The 3 kg motor and brake of a coil winder have a flat pad underneath with four blind M5 threads on 22 mm (along the shaft) by 30 mm (across it), and the pad must be held 10 mm above the base. The base offers four M6 threads on 79 mm along the shaft by 66 mm across it, centred under the pad when the belt has its tension. At assembly the motor must be able to move 4 mm away from the spindle and 2 mm towards it, across its shaft, and then stay put against a belt pull of up to 100 N; 2,000 a year are made.

The motor's screws must go in from below, so the bracket needs a raised top with room beneath it. A hat section bent from 2 mm DC01 gives both: its top lies 10 mm up, which leaves 8 mm beneath for screw heads and washers. The blank is cut by laser, bent four times and blackened.

The top is 42 mm wide, with four 5.5 mm holes for the pad. The flanks slope at 45°, and the feet reach out to 98 mm overall, so the M6 bolts stand clear of the bends.

The feet have slots 6.6 mm wide with 6 mm of travel. Their middles are shifted by 1 mm, which splits the travel into 4 mm one way and 2 mm the other. At 88 mm long, the bracket keeps 4.7 mm of metal beyond every slot. The bolts clamp the feet and hold the setting by friction; 100 N is little for four M6.

The model, in CadQuery:

```python
"""Motor bracket."""

import math

import cadquery as cq

BASE_H = 25
CLEAR = {3: 3.4, 4: 4.5, 5: 5.5, 6: 6.6}
SHEET = 2
MOTOR_Z = 84
PAD_DROP = 49
PAD_SCREWS = (22, 30)
CRADLE_TOP, CRADLE_W, CRADLE_FROM, CRADLE_TO, CRADLE_BOLTS = 42, 98, -45, 43, (79, 66)
TAKE_UP, LET_OFF = 4, 2  # the motor's travel rearward and forward, to set the centres once at assembly
CRADLE_H = MOTOR_Z - PAD_DROP - BASE_H
MITRE = SHEET * math.tan(math.radians(45 / 2))  # sideways shift of a 45 degree bend through the sheet


def mirrored(half):
    """A run of points, then its mirror image back."""
    return half + [(-x, *rest) for x, *rest in half[::-1]]


CRADLE_FOLD = mirrored([(CRADLE_W / 2, SHEET), (CRADLE_TOP / 2 + CRADLE_H - SHEET, SHEET), (CRADLE_TOP / 2, CRADLE_H)])
CRADLE_UNDERSIDE = mirrored([
    (CRADLE_W / 2, 0),
    (CRADLE_TOP / 2 + CRADLE_H - SHEET - MITRE, 0),
    (CRADLE_TOP / 2 - MITRE, CRADLE_H - SHEET),
])

bracket = (
    cq.Workplane("XZ", origin=(0, CRADLE_FROM, 0))
    .polyline(CRADLE_FOLD + CRADLE_UNDERSIDE[::-1])
    .close()
    .extrude(-(CRADLE_TO - CRADLE_FROM))
)

# inside of the bends, then outside
bracket = bracket.edges("|Y").edges("not (<X or >X or <Z or >Z)").fillet(SHEET)
bracket = bracket.edges("|Y").edges("(<Z or >Z) and (not (<X or >X))").fillet(2 * SHEET)
bracket = bracket.edges("|Z").fillet(3)

screws = cq.Workplane("XY").rarray(*PAD_SCREWS, 2, 2).circle(CLEAR[5] / 2).extrude(CRADLE_H)
slots = (  # slots for the belt's tension
    cq.Workplane("XY", origin=(0, (LET_OFF - TAKE_UP) / 2, 0))
    .rarray(*CRADLE_BOLTS, 2, 2)
    .slot2D(TAKE_UP + LET_OFF + CLEAR[6], CLEAR[6], 90)
    .extrude(CRADLE_H)
)

result = bracket.cut(screws).cut(slots)
```
